Dust and drips must stay out of a motor's 400 V terminal box, and this seal closes the joint between the box and its lid, which a technician opens now and then in a room at 5 to 40 °C. Taken from the box's centre, the rim is 124 × 132 mm outside with 4 mm corner radii and 4 mm walls, and solid corners reach about 12 mm in from each side round M4 screws at (±55, ±59) mm. Round each screw the lid has a 7 mm pad that stands 2 mm proud and lands on the rim, so the joint always closes to a 2 mm gap; plan on 1,000 a year.

The lid's pads fix the gap at 2 mm, so the seal only has to fill it with some pressure left over. Closed-cell EPDM foam does that at a low screw force, and its closed cells don't soak up water. At 3 mm thick it is squeezed by a third.

It is die cut in one piece, because a frame without joints has no ends to leak. The outside follows the rim. The sides are 5 mm wide, 1 mm more than the box's walls, so the wall's inner edge stays covered if a side shifts outward a little.

At the corners the frame widens round the screws. The holes are 7.2 mm, which lets the lid's 7 mm pads pass through and stand on the metal. Without that, the screws would go on crushing the foam. At least 3.4 mm of foam remains round each hole, so the seal runs outside the screws as well as inside. On the inside only about 1.5 mm of that foam has metal under it, since the box's solid corners end there, and this is the narrowest place in the seal.

The part in CadQuery (millimetres):

```python
"""Lid gasket."""

import cadquery as cq

PLAY = 0.2
BOX_L = 124
BOX_H = 132
BOX_WALL = 4
GASKET_T = 3
LID_PAD_D = 7

BOX_CORNER = 4


def cross(width, height, notch):
    """A rectangle with its corners notched round the lid screws."""
    x, y = width / 2, height / 2
    quarter = [(x, y - notch), (x - notch + 4, y - notch), (x - notch, y - notch + 4), (x - notch, y)]
    half = quarter + [(-a, b) for a, b in reversed(quarter)]
    return half + [(-a, -b) for a, b in half]


GASKET_OPENING = cross(BOX_L - 2 * BOX_WALL - 2, BOX_H - 2 * BOX_WALL - 2, 9.5)

gasket = (
    cq.Workplane("XY")
    .box(BOX_L, BOX_H, GASKET_T, centered=(True, True, False))
    .edges("|Z")
    .fillet(BOX_CORNER)
    .faces(">Z")
    .workplane(origin=(0, 0, GASKET_T))
    .polyline(GASKET_OPENING)
    .close()
    .cutThruAll()
    .faces(">Z")
    .workplane(origin=(0, 0, GASKET_T))
    .rarray(BOX_L - 14, BOX_H - 14, 2, 2)
    .hole(LID_PAD_D + PLAY)
)

result = gasket
```
